- Carries a reducer with its servo motor, 4.2 kg together, and slides to tension a toothed belt. The belt pulls 470 N at peak.
- Datum: reducer axis, underside of the plate; x is the tensioning direction.
- It lies in a housing pocket 83 × 90.2 mm and 8 mm deep, with 5 mm corners, on a flat floor. Four M5 threads in that floor stand on 64 × 80 mm. An M4 jack screw comes through the pocket's end wall at z = 4.
- Reducer: body 70 mm round, seated at z = 10; pilot 52 × 5 mm; four M5 threads in its face on a 62 mm circle, at 45° to x. A 35 mm pulley hub comes up from below.
- Above the body the reducer has a 70 mm square flange. A straight key must pass it to reach the clamping screws.
- Travel needed: 3 mm. 150 a year.

The plate has to slide, clamp and centre the reducer, all within a shallow pocket. I mill it from 6061-T6, 80 × 90 × 16 mm.

The width fits the pocket with 0.2 mm of play, so the reducer can't turn askew, and the length leaves 3 mm for tensioning. Four slots of the same travel take the clamping screws. They sit 40 mm off the axis in y, outside the square flange's 35 mm, so a straight key gets past.

A 70.5 mm recess, 6 mm deep, sets the reducer at its height, and a 52 mm bore centres it. The reducer's screws come from below and are countersunk, since a head standing proud would stop the plate from lying on the pocket's floor. The M4 thread enters the end face, so that the jack screw draws the plate outward.

The part in CadQuery (millimetres):

```python
"""Motor plate."""

import cadquery as cq

LEAD_IN = 0.5
PITCH = {3: 0.5, 4: 0.7, 5: 0.8, 6: 1, 8: 1.25, 10: 1.5, 12: 1.5, 16: 1.5, 20: 1.5}  # coarse up to M10, fine from M12
CLEAR = {3: 3.4, 4: 4.5, 5: 5.5, 6: 6.6, 8: 9, 10: 11}
HOUSING_TOP = 128
SHAFT_HOLE = 40
MOTOR_PLATE, MOTOR_PLATE_T, MOTOR_PLATE_R, MOTOR_PLATE_SCREWS = (80, 90), 16, 5, (64, 80)  # its screws stand clear of the reducer's flange
MOTOR_PLATE_SUNK = 8
TENSION = 3
MOTOR_PLATE_Z = HOUSING_TOP - MOTOR_PLATE_SUNK
JACK_Z = MOTOR_PLATE_Z + MOTOR_PLATE_SUNK / 2
JACK_THREAD = 11
REDUCER_SUNK = 6  # so that its shaft runs through the whole pulley
REDUCER_D = 70
REDUCER_PILOT = 52
REDUCER_PILOT_L = 5
REDUCER_PCD = 62


def tap_drill(m):
    return round(m - PITCH[m] + 0.001, 1)


def tap_hole_depth(m, depth):
    return depth + 3 * PITCH[m]


def countersink_d(m):
    """For ISO 10642."""
    return 2.24 * m


REDUCER_SEAT = REDUCER_D + 0.5
SEAT_Z = MOTOR_PLATE_T - REDUCER_SUNK
PILOT_Z = SEAT_Z - REDUCER_PILOT_L - 0.5

# The shaft hole, the reducer's pilot with its lead-in, and its seat
bore = (
    cq.Workplane("XZ")
    .polyline([
        (0, 0),
        (SHAFT_HOLE / 2, 0),
        (SHAFT_HOLE / 2, PILOT_Z),
        (REDUCER_PILOT / 2, PILOT_Z),
        (REDUCER_PILOT / 2, SEAT_Z - LEAD_IN),
        (REDUCER_PILOT / 2 + LEAD_IN, SEAT_Z),
        (REDUCER_SEAT / 2, SEAT_Z),
        (REDUCER_SEAT / 2, MOTOR_PLATE_T),
        (0, MOTOR_PLATE_T),
    ])
    .close()
    .revolve(360, (0, 0), (0, 1))
)

plate = (
    cq.Workplane("XY")
    .box(*MOTOR_PLATE, MOTOR_PLATE_T, centered=(True, True, False))
    .edges("|Z")
    .fillet(MOTOR_PLATE_R)
    .faces(">Z")
    .workplane(origin=(0, 0, 0))
    .rarray(*MOTOR_PLATE_SCREWS, 2, 2)
    .slot2D(TENSION + CLEAR[5], CLEAR[5])
    .cutThruAll()
    .cut(bore)
)

# A blind thread, with its tap drill three pitches deeper
plate = (
    plate.faces(">X")
    .workplane(origin=(MOTOR_PLATE[0] / 2, 0, JACK_Z - MOTOR_PLATE_Z))
    .moveTo(0, 0)
    .hole(4, JACK_THREAD)
    .moveTo(0, 0)
    .hole(tap_drill(4), tap_hole_depth(4, JACK_THREAD))
)

# The reducer's screws, countersunk from below
plate = (
    plate.faces("<Z")
    .workplane(origin=(0, 0, 0))
    .polarArray(REDUCER_PCD / 2, 45, 360, 4)
    .cskHole(CLEAR[5], countersink_d(5), 90)
)

result = plate
```
